Thin steel discs in a shaft coupling are screwed down at eight points. At each point a bush lines up the discs and keeps them off the part they're screwed to. z = 0 is that part's face.

- The face has a seat 5.5 mm across and 1.1 mm deep.
- Eight discs of 0.3 mm, with 5.5 mm holes, lie from z 1.2 to 3.6.
- A loose spacer ring, 7.5 mm outside, 5.40 mm bore and 2.6 mm thick, lies on them up to z 6.2. The bush must hold it, so that the pack can be handled before it is screwed on.
- An M4 screw passes through everything and presses on the spacer. Its full force must clamp the discs.
- Each point carries 52 N sideways at peak torque, reversing.
- 800,000 a year, in damp air.

The bush is a small stepped tube with a flange, needed by the hundred thousand, so it is upset from stainless 304 wire, with the bore pierced.

The flange is 7.5 mm across and 1.2 mm thick. That is the distance the discs must keep from the face, and its outside matches the spacer's, so the discs are gripped alike from both sides.

Below it a 0.9 mm nose enters the 1.1 mm seat without reaching the bottom, and the flange bears on the face. Nose and barrel are 5.47 mm across, 0.03 mm under the seat and the disc holes, so the pack is centred closely. The same barrel, knurled at its far end, is 0.07 mm over the spacer's bore, and the press fit holds the pack together.

The barrel ends at z 5.9, 0.3 mm short of the spacer's outer face. The screw therefore presses on the spacer alone, and all its force reaches the discs. The 4.1 mm bore passes the M4 screw and leaves about 0.7 mm of wall.

CAD program (build123d, mm):

```python
"""Disc bush. z = 0 is the face that it is screwed to; its far end is knurled for the spacer."""

from build123d import *

EDGE = 0.3  # broken edges and lead-ins
PACK_GAP = 4.8
LEAVES = 8
LEAF_T = 0.3
LEAF_HOLE = 5.5
BUSH_D = LEAF_HOLE - 0.03
BUSH_BORE = 4.1
BUSH_NOSE = 0.9
BUSH_FLANGE_T = (PACK_GAP - LEAVES * LEAF_T) / 2
SPACER_D = 7.5
SPACER_T = 2.6
SPACER_Z = PACK_GAP - BUSH_FLANGE_T


def half_section(points):
    """(radius, z) points, to be revolved about z."""
    with BuildSketch(Plane.XZ) as section:
        Polygon(*points, align=None)
    return section.sketch


def to_axis(profile):
    return half_section([(0, profile[0][1]), *profile, (0, profile[-1][1])])


BUSH_END = SPACER_Z + SPACER_T - EDGE  # short of the spacer's face, so that the screw clamps the leaves
BUSH_PROFILE = [(BUSH_D / 2 - EDGE / 2, -BUSH_NOSE), (BUSH_D / 2, EDGE - BUSH_NOSE), (BUSH_D / 2, 0), (SPACER_D / 2, 0), (SPACER_D / 2, BUSH_FLANGE_T),
                (BUSH_D / 2, BUSH_FLANGE_T), (BUSH_D / 2, BUSH_END - EDGE), (BUSH_D / 2 - EDGE / 2, BUSH_END)]

with BuildPart() as bush:
    revolve(to_axis(BUSH_PROFILE), Axis.Z)
    Hole(BUSH_BORE / 2)

result = bush.part
```
